When a robot joint's circuit board is lowered into place, its socket must find the motor's three-pole plug, which nobody can see or reach. Design the bracket that keeps this plug upright, with a little float, against push and pull. Heights are from the aluminium rim it stands on; radii are from the joint's axis.

- Rim: 91 to 103 mm across, with two M2 threads on a 95 mm circle, 20° either side of the plug. A slot of 21.6 × 9.4 mm, centred under the plug, cuts into it and lets the leads up.
- Plug: 20.4 × 8.2 mm with round ends, long side across the radius, centre at radius 44.1. It stands from 9 to 21 mm. A groove 2 mm wide and 1 mm deep runs round it, 6 mm above its base.
- Leads: three, 3.6 mm thick and 6 mm apart, rise stiffly into its base. The plug is already on them, so the bracket comes from outside.
- Room: outside radius 50.7, inside radius 39.2, ceiling at 17 mm, open above the plug.
- 1,000 a year; no money for a mould.

A groove to grip, three leads to pass and no mould point to PA12 printed from powder, standing on its feet. An undercut costs nothing extra that way.

The bracket is open toward the axis, so it slides onto plug and leads from outside. Its solid floor, 9 mm high, takes the push when the board mates. Three slots in the floor form a comb that grips the leads, with 2.4 mm between them.

The pocket leaves 0.4 mm beside and behind the plug, so that it can find the socket. Slots no wider than the leads right up to the plug's base would spoil this: the plug would shift only as far as their insulation gives. So the top 6 mm of the slots are 4.4 mm wide instead of 3.6 and reach 0.4 mm further back, which leaves 1.6 mm of wall between them; the lower 3 mm still grip. The leads need that length to bend aside: half of it would make them eight times as stiff. At the top, a rib reaches 0.6 mm into the groove and takes the pull after 0.2 mm of lift.

At 16.5 mm high it stays 0.5 mm under the ceiling. The outer face follows the round room at 100.6 mm diameter, which leaves 1.3 mm of wall at the thinnest place behind the plug. Two feet, 2 mm thick, take the M2 screws.

The part in build123d (millimetres):

```python
"""Plug holder. Stands on the seat's rim and holds the phase plug upright, with a little float, so that the board mates as it is lowered.
Its floor takes the push, its rib the pull, and its comb grips the leads."""

import math
from build123d import *

CLEAR = {1.6: 1.8, 2: 2.2, 2.5: 2.9, 4: 4.5, 5: 5.5}
SPLINE_L = 14
OUTER_L = 23.4
RACE_STEP = 1
BRIM_T = 3.6
PLATE_T = 4
HOUSING_L = 22.5
SEAT_L = 10.5
SHELL_FACE = 38
STANDOFF_L = 5
PHASE_SOCKET = (20.4, 8.2, 11)
PHASE_PITCH = 6
PHASE_LEAD_D = 3.6
PHASE_GRIP, PHASE_WAIST, PHASE_SPARE = 12, (6, 2, 1), 0.5  # the plug's body; its groove: place, width, depth; travel left when the board is home
PHASE_AT = (44.1, 0, 90)
HOLDER_D, HOLDER_W, HOLDER_L, HOLDER_FRONT, HOLDER_FLOAT = 100.6, 25, 16.5, 40, 0.4
HOLDER_FOOT_T, HOLDER_FOOT_BORE, HOLDER_FOOT_W, HOLDER_PCD, HOLDER_SPREAD = 2, 89, 40, 95, 20
HOLDER_GRIP = 3  # height over which the comb grips the leads; above it they can follow the plug's float
Z_SPLINE = PLATE_T
Z_INNER = Z_SPLINE + SPLINE_L
Z_OUTER = Z_INNER + RACE_STEP
Z_BRIM = Z_OUTER + OUTER_L
Z_HOUSING = Z_BRIM + BRIM_T
Z_SEAT = Z_HOUSING + HOUSING_L
Z_READER = Z_SEAT + SHELL_FACE
Z_BOARD = Z_READER + STANDOFF_L
Z_HOLDER = Z_SEAT + SEAT_L
Z_PHASE_PLUG = Z_BOARD - PHASE_SOCKET[2] - PHASE_SPARE - PHASE_GRIP
UP = (Align.CENTER, Align.CENTER, Align.MIN)


def ray(along, across, angle):
    """The point that lies along a ray from the axis, and to its left."""
    c, s = math.cos(math.radians(angle)), math.sin(math.radians(angle))
    return along * c - across * s, along * s + across * c


HOLDER_SPOTS = [ray(HOLDER_PCD / 2, 0, PHASE_AT[2] + side * HOLDER_SPREAD) for side in (-1, 1)]


def drill(spots, d, z0, z1):
    with Locations(*[(x, y, min(z0, z1)) for x, y in spots]):
        Cylinder(d / 2, abs(z1 - z0), align=UP, mode=Mode.SUBTRACT)


def holder_pocket(z, inset=0):
    """The room round the phase plug, open toward the axis."""
    length, width = (size + 2 * (HOLDER_FLOAT - inset) for size in PHASE_SOCKET[:2])
    with BuildSketch(Plane.XY.offset(z)) as pocket:
        with Locations((0, PHASE_AT[0] - width / 2)):
            RectangleRounded(length, 2 * width, width / 2)
    return pocket.sketch


def pins(place, count, pitch, across=False):
    """The pins of a connector, in a row along its ray or across it."""
    steps = [(k - (count - 1) / 2) * pitch for k in range(count)]
    return [ray(place[0] + s * (not across), place[1] + s * across, place[2]) for s in steps]


floor, (waist_at, waist_w, waist_depth) = Z_PHASE_PLUG - Z_HOLDER, PHASE_WAIST
with BuildPart() as holder:
    with BuildSketch():
        Circle(HOLDER_D / 2)
        with Locations((0, HOLDER_FRONT)):
            Rectangle(HOLDER_W, HOLDER_D, align=(Align.CENTER, Align.MIN), mode=Mode.INTERSECT)
    extrude(amount=HOLDER_L)
    with BuildSketch():
        Circle(HOLDER_D / 2)
        Circle(HOLDER_FOOT_BORE / 2, mode=Mode.SUBTRACT)
        Rectangle(HOLDER_FOOT_W, HOLDER_D, align=(Align.CENTER, Align.MIN), mode=Mode.INTERSECT)
    extrude(amount=HOLDER_FOOT_T)
    extrude(holder_pocket(floor, waist_depth), amount=HOLDER_L, mode=Mode.SUBTRACT)
    extrude(holder_pocket(floor), amount=waist_at + HOLDER_FLOAT / 2, mode=Mode.SUBTRACT)
    extrude(holder_pocket(floor + waist_at + waist_w - HOLDER_FLOAT / 2), amount=HOLDER_L, mode=Mode.SUBTRACT)
    for z, play in ((0, 0), (HOLDER_GRIP, HOLDER_FLOAT)):
        with BuildSketch(Plane.XY.offset(z)):
            with Locations(*[(x, y - PHASE_PITCH / 2) for x, y in pins(PHASE_AT, 3, PHASE_PITCH, True)]):
                SlotCenterToCenter(PHASE_PITCH, PHASE_LEAD_D + 2 * play, rotation=90)
        extrude(amount=floor - z, mode=Mode.SUBTRACT)
    drill(HOLDER_SPOTS, CLEAR[2], 0, HOLDER_FOOT_T)

result = holder.part
```
